On the nose of a small video drone, this piece holds the left side of a tilting camera, and 20,000 are needed a year. It mounts on a 3.5 mm round standoff, 16 mm long between two frame plates and 8 mm left of the middle plane; the camera body is 14 mm wide, 14 mm high and 5 mm deep, and its M2 side thread, 3 mm deep, lies 11.3 mm ahead of the standoff and 8 mm above the lower plate. The owner sets the tilt by hand from level to 40° up, with a stop at each end, and it must hold in flight, while a propeller sweeps past 4.0 mm outside the standoff's centre.

Nylon takes knocks and lets one moulding do the work of bracket, pivot and stops. A sleeve 16 mm high slides over the standoff and is trapped between the plates, so it needs no screw of its own. It is 5.4 mm across, which leaves 1.3 mm to the propeller. Its bore opens from 3.6 mm at the top to 3.9 mm below, so that the slide draws out.

From the sleeve a wall runs forward along the camera's side and thins toward the nose. A single M2 screw is both pivot and clamp. Its spot face leaves 1.5 mm of wall, so a 4 mm screw enters the camera by 2.5 mm.

Two round lugs, 1.7 mm high, stand behind the camera. Its back meets the lower one when level and the upper one at 40°, each 5.5 mm from the back's own middle. A triangular window and a shallow pocket take plastic out of the thicker part near the sleeve.

CAD program (FreeCAD, mm):

```python
"""Left cheek. The nose points to -y and left is +x. The solid stands on the lower plate at z = 0, x = 0 is the middle plane, and the standoff's centre is at y = -30."""

import math
import FreeCAD as App
import Part
from FreeCAD import Vector

M2_CLEAR = 2.2
BUTTON_H = 1.3
PLATE_T = 2.0
STANDOFF_L = 16
PLATE_Z = BUTTON_H
DECK_Z = PLATE_Z + PLATE_T
POST_X = 8
POST_Y = -30
LEAD_IN = 0.1
DRAFT = 1.0
CAMERA_W = 14
CAMERA_T = 5
PIVOT_Y = -41.3
PIVOT_Z = DECK_Z + STANDOFF_L / 2
TILT_MOST = 40
SLEEVE_D, SLEEVE_BORE, CHEEK_TIP_X, SPOT_D, SPOT_X = 5.4, 3.6, 8.7, 4.2, 8.5
CHEEK = [(POST_Y, 0, 0), (-46.4, 0, 0.8), (-45.6, 10.5, 7), (-39.5, STANDOFF_L, 2), (POST_Y, STANDOFF_L, 0)]  # y, height, radius
CHEEK_WINDOW = [(-33, 1.5, 0.6), (-39.3, 5.2, 0.6), (-33, 10, 0.6)]
CHEEK_POCKET, CHEEK_POCKET_DEPTH = [(-33, 11.6, 0.6), (-41.4, 11.6, 0.6), (-38.6, 14.6, 0.6), (-33, 14.6, 0.6)], 1.0
LUG_D, LUG_H, LUG_R = 2.0, (CAMERA_W + SLEEVE_D) / 2 - POST_X, 5.5  # tilt stops, flush with the sleeve; the lower one takes the gate


def rounded(corners, x):
    """A face at x from corners (y, height, radius): straight lines and tangent arcs."""
    spots, runs = [Vector(x, y, z) for y, z, _ in corners], []
    for k, (spot, (_, _, r)) in enumerate(zip(spots, corners)):
        back, on = (spots[k - 1] - spot).normalize(), (spots[(k + 1) % len(spots)] - spot).normalize()
        half = back.getAngle(on) / 2
        reach = r / math.tan(half)
        runs.append((spot + back * reach, spot + (back + on).normalize() * (r / math.sin(half) - r), spot + on * reach))
    edges = []
    for run, following in zip(runs, runs[1:] + runs[:1]):
        if (run[0] - run[2]).Length > 1e-6:
            edges.append(Part.Arc(*run).toShape())
        edges.append(Part.LineSegment(run[2], following[0]).toShape())
    return Part.Face(Part.Wire(edges))


def tilt_lugs():
    """The centres (y, height) of the lugs that the camera's back meets: looking level, and looking furthest up."""
    behind = (CAMERA_T + LUG_D) / 2
    tilt = App.Rotation(Vector(0, 0, 1), -TILT_MOST)
    spots = [Vector(behind, -LUG_R, 0), tilt.multVec(Vector(behind, LUG_R, 0))]
    return [(PIVOT_Y + spot.x, PIVOT_Z - DECK_Z + spot.y) for spot in spots]


def make_sleeve_core():
    """The drafted bore of a left cheek's sleeve."""
    return Part.makeCone(SLEEVE_BORE / 2 + STANDOFF_L * math.tan(math.radians(DRAFT / 2)), SLEEVE_BORE / 2, STANDOFF_L, Vector(POST_X, POST_Y, 0))


def make_left_cheek():
    inner, tip, bore = CAMERA_W / 2, CHEEK[1][0], make_sleeve_core()
    left = Vector(1, 0, 0)
    cheek = rounded(CHEEK, inner).extrude(left * SLEEVE_D)
    cheek = cheek.cut(rounded(CHEEK_WINDOW, inner).extrude(left * SLEEVE_D))

    # the wall thins from the sleeve to the nose
    corners = [(inner, POST_Y), (inner, tip), (CHEEK_TIP_X, tip), (POST_X + SLEEVE_D / 2 - 2 * LEAD_IN, POST_Y)]
    outline = Part.makePolygon([Vector(x, y, 0) for x, y in corners + corners[:1]])
    cheek = cheek.common(Part.Face(outline).extrude(Vector(0, 0, STANDOFF_L)))

    cheek = cheek.fuse(Part.makeCylinder(SLEEVE_D / 2, STANDOFF_L, Vector(POST_X, POST_Y, 0))).removeSplitter()
    cheek = cheek.cut(bore)

    height = PIVOT_Z - DECK_Z
    cheek = cheek.cut(Part.makeCylinder(SPOT_D / 2, SLEEVE_D, Vector(SPOT_X, PIVOT_Y, height), left))
    cheek = cheek.cut(Part.makeCylinder(M2_CLEAR / 2, POST_X + SLEEVE_D, Vector(0, PIVOT_Y, height), left))
    cheek = cheek.cut(rounded(CHEEK_POCKET, inner).extrude(left * CHEEK_POCKET_DEPTH))

    lugs = [Part.makeCylinder(LUG_D / 2, LUG_H, Vector(inner, y, z), -left) for y, z in tilt_lugs()]
    return cheek.multiFuse(lugs).removeSplitter()


result = make_left_cheek()
Part.show(result)
```
